- Lower front cover of a rail robot's end. It rides on a wheel carrier that moves down 30 from rest against the robot's body. Its wheels stand on the rails at rest, and never go lower.
- u from the middle, heights from the rails, depth from the carrier's face.
- Wheels 160 across turn at u ±195, height 80; they must come off with the cover on.
- Behind it: a motor drive 26 deep, and bars 17 deep with screw heads.
- M4 supports end at depth 34 at (±217.5, 331), (±217.5, 461.5), (0, 331) and (0, 418), and at depth 35 at (0, 48).
- A loom 10 across leaves upwards at u 160, depth 10.
- A sensor looks down at u 72; its light needs 20 of width and 15 of depth.
- A fixed cover starts at height 521. The rail's lip is 8 high.
- Nothing may stand beyond depth 40.5.
- 400 a year, and 400 with another cut-out. No large moulds.

A shell about 530 x 472 in these numbers suits vacuum forming: one simple tool serves both versions, and the cut-outs are made afterwards. The material is 3 mm flame-retardant ABS, which forms to 2.8 on the face and 2.3 on the walls. Walls lean 3° so that the shell leaves the tool.

The face ends at depth 37.8, and the highest screw head at 40.0. The field carries 44 pockets, 1 deep, at 43.5 pitch. Six of them take the upper screws and drop their heads by 1.

Arches of 91 radius leave 11 round the tyres, so a wheel comes straight out. Between them a tongue 208 wide reaches down to height 24.

The top edge is at 496, 25 below the fixed cover. This gap grows to 55 as the carrier moves down, and shuts to 25 again as the carrier comes back, which leaves room for a finger. A top edge at 513 would leave only 8, and could crush it. The upper corners have a radius of 30 and clear the bars behind by 3; at 40 they would touch them. A notch 48 long in the top rim lets the loom out, and one 24 long in the bottom rim clears the sensor's light.

The part in FreeCAD (millimetres):

```python
"""End cover. x is u, y the height above the rails, z the depth from the carrier's face."""

import math

import FreeCAD as App
import Part
from FreeCAD import Vector

CLEAR = {3: 3.4, 4: 4.5, 5: 5.5, 6: 6.6, 8: 9, 12: 13.5}  # ISO 273 clearance holes
Z = Vector(0, 0, 1)


def both(*values):
    return [s * v for v in values for s in (-1, 1)]


def grid(xs, ys):
    return [(x, y) for x in xs for y in ys]


WHEEL_D = 160
AXLE_Z = WHEEL_D / 2
WHEEL_U = {"front": 208, "back": 208, "right": 195, "left": 195}  # half the wheelbase
LASER_AT = (72, 36)
COVER_IN, COVER_DRAFT = 35, 3
VENT_PITCH = 43.5
VENT_COLUMNS = [VENT_PITCH * k for k in range(-5, 6)]
COVER_HALF, COVER_FOOT, COVER_TOP, COVER_CORNER, COVER_ARCH, COVER_RIM = 265, 24, 496, 30, 91, 6  # the top leaves a finger 25 under the fixed cover
COVER_T, COVER_WALL = 2.8, 2.3  # 3 mm sheet as drawn: face and side walls
END_LOOM_U, LOOM_NOTCH_L, LOOM_NOTCH_DEPTH = 160, 36, 12  # in the top rim, for the loom
LASER_NOTCH_L = 12  # in the bottom rim, for the rail sensor's beam
POCKET_W, POCKET_DEPTH = 24, 1
POCKET_ROWS = [331 + VENT_PITCH * k for k in range(4)]
COVER_EDGE_SCREWS = grid(both(VENT_COLUMNS[-1]), (POCKET_ROWS[0], POCKET_ROWS[3]))
COVER_MID_SCREWS, COVER_FOOT_SCREW = [(0, POCKET_ROWS[0]), (0, POCKET_ROWS[2])], (0, 48)


def level(points, z):
    return [Vector(x, y, z) for x, y in points]


def drill(shape, points, d, depth, way=Z):
    """Holes that enter at the points of a face that looks along way."""
    return shape.cut([Part.makeCylinder(d / 2, depth, p, -way) for p in points])


def square(width, z):
    h = width / 2
    return Part.makePolygon(level([(-h, -h), (h, -h), (h, h), (-h, h), (-h, -h)], z))


def slot(x, y, length, d, height):
    a, r = length / 2, d / 2
    p = level([(x - a, y - r), (x + a, y - r), (x + a + r, y),
               (x + a, y + r), (x - a, y + r), (x - a - r, y)], 0)
    wire = Part.Wire([
        Part.makeLine(p[0], p[1]),
        Part.Arc(p[1], p[2], p[3]).toShape(),
        Part.makeLine(p[3], p[4]),
        Part.Arc(p[4], p[5], p[0]).toShape(),
    ])
    return Part.Face(wire).extrude(Z * height)


def outline(inset, z):
    """The cover's outline at height z, drawn in by inset all round."""
    u, foot_r = WHEEL_U["right"], 18
    foot_x, foot_y = u - COVER_ARCH - foot_r, COVER_FOOT + foot_r
    side_x = COVER_HALF - COVER_CORNER
    low_y, high_y = AXLE_Z + COVER_ARCH + COVER_CORNER, COVER_TOP - COVER_CORNER
    foot, arch, corner = foot_r - inset, COVER_ARCH + inset, COVER_CORNER - inset
    # centre, radius, first and last angle, counterclockwise from the foot
    corners = [
        (foot_x, foot_y, foot, -90, 0),
        (u, AXLE_Z, arch, 180, 90),
        (side_x, low_y, corner, -90, 0),
        (side_x, high_y, corner, 0, 90),
        (-side_x, high_y, corner, 90, 180),
        (-side_x, low_y, corner, 180, 270),
        (-u, AXLE_Z, arch, 90, 0),
        (-foot_x, foot_y, foot, 180, 270),
    ]
    arcs = []
    for x, y, r, a0, a1 in corners:
        angles = [math.radians(a) for a in (a0, (a0 + a1) / 2, a1)]
        arcs.append([Vector(x + r * math.cos(a), y + r * math.sin(a), z) for a in angles])
    edges = []
    for arc, following in zip(arcs, arcs[1:] + arcs[:1]):
        edges.append(Part.Arc(*arc).toShape())
        edges.append(Part.makeLine(arc[2], following[0]))
    return Part.Wire(edges)


def drawn(inset, rim, face, edge):
    draft = (face - rim) * math.tan(math.radians(COVER_DRAFT))
    shell = Part.makeLoft([outline(inset, rim), outline(inset + draft, face)], True, True)
    return shell.makeFillet(edge, [e for e in shell.Edges if e.BoundBox.ZMin > face - 0.1])


def end_cover_form(face, wall):
    inset = COVER_WALL - wall
    floor, width = COVER_IN + face - POCKET_DEPTH, POCKET_W + inset / 2
    rise = POCKET_DEPTH + 1
    pocket = Part.makeLoft([square(width, floor), square(width + 2 * rise, floor + rise)], True)
    form = drawn(inset, COVER_RIM, COVER_IN + face, 7 + face)
    return form.cut([pocket.translated(p) for p in level(grid(VENT_COLUMNS, POCKET_ROWS), 0)])


outside, inside = end_cover_form(COVER_T, COVER_WALL), end_cover_form(0, 0)
cover = outside.cut(inside)
cover = drill(cover, level(COVER_EDGE_SCREWS + COVER_MID_SCREWS + [COVER_FOOT_SCREW], COVER_IN + COVER_T), CLEAR[4], 8)
cover = cover.cut([
    slot(END_LOOM_U, COVER_TOP, LOOM_NOTCH_L, 12, COVER_RIM + LOOM_NOTCH_DEPTH),
    slot(LASER_AT[0], COVER_FOOT, LASER_NOTCH_L, 12, COVER_RIM + LOOM_NOTCH_DEPTH),
])

result = cover
Part.show(result)
```
